A plate washer stands on a floor of 1.5 mm sheet, whose feet are 360 mm apart across the machine. Just behind this part, two guide rods stand on that floor and must stay in line, so the floor may sink no more than 0.2 mm when 50 N bears on the middle of the span. Datum: x from the centre line, y back from the front edge, z up from the bench. The floor's top is at z 13.5, with 4.5 mm holes at y 147.5 and x -180, -90, 0, 90 and 180. The rods' end blocks and carriage begin at y 161, and housing bosses end at y 131. Ribs under the deck come down to z 30 as far back as y 151.5, and the deck's underside is at z 39. It is dry inside, apart from a rare leak. 1,500 are needed a year.

A flat floor has almost no stiffness across 360 mm, so it needs height more than metal. I fold 1.5 mm galvanised sheet into an angle: a 19 mm foot on the floor and an upright to z 34, 20.5 mm high in all. Its second moment is about 2,360 mm⁴. Kept from bending sideways by the floor, it sinks 50 x 360³ / (48 x 210,000 x 2,360) = 0.1 mm, half of what is allowed.

The upright's back is at y 158, 3 mm clear of the carriage, which puts the stiffness as close to the rods as it can go. It also passes behind the deck's ribs. At 410 mm long it reaches past the feet on both sides.

Five pressed-in M4 nuts in the foot take screws from under the floor, so nobody has to reach inside with a spanner. The zinc covers the faces against a leak. The upper corners are rounded to 4 mm for the hands that fit it.

The model, in CadQuery:

```python
"""Cross member."""

import cadquery as cq

BASE_Z = 12
SHEET = 1.5
FLOOR = BASE_Z + SHEET
CLINCH_HOLE = {3: 4.2, 4: 5.4}
FOOT_W, FOOT_NUT = 19, 10.5  # a bracket's foot, and where its nuts sit, from the far face of the upright
MEMBER_X, MEMBER_Y, MEMBER_TOP, MEMBER_NUTS = 205, 158, 34, (-180, -90, 0, 90, 180)  # stiffens the chassis in front of the rods

result = (
    cq.Workplane("YZ", origin=(-MEMBER_X, 0, 0))
    .polyline([
        (MEMBER_Y - FOOT_W, FLOOR),
        (MEMBER_Y, FLOOR),
        (MEMBER_Y, MEMBER_TOP),
        (MEMBER_Y - SHEET, MEMBER_TOP),
        (MEMBER_Y - SHEET, FLOOR + SHEET),
        (MEMBER_Y - FOOT_W, FLOOR + SHEET),
    ])
    .close()
    .extrude(2 * MEMBER_X)
    .edges(cq.selectors.NearestToPointSelector((0, MEMBER_Y, FLOOR)))
    .fillet(2 * SHEET)
    .edges(cq.selectors.NearestToPointSelector((0, MEMBER_Y - SHEET, FLOOR + SHEET)))
    .fillet(SHEET)
    .edges("|Y and >Z")
    .fillet(4)
    .copyWorkplane(cq.Workplane("XY", origin=(0, 0, FLOOR + SHEET)))
    .pushPoints([(x, MEMBER_Y - FOOT_NUT) for x in MEMBER_NUTS])
    .hole(CLINCH_HOLE[4], SHEET)
)
```
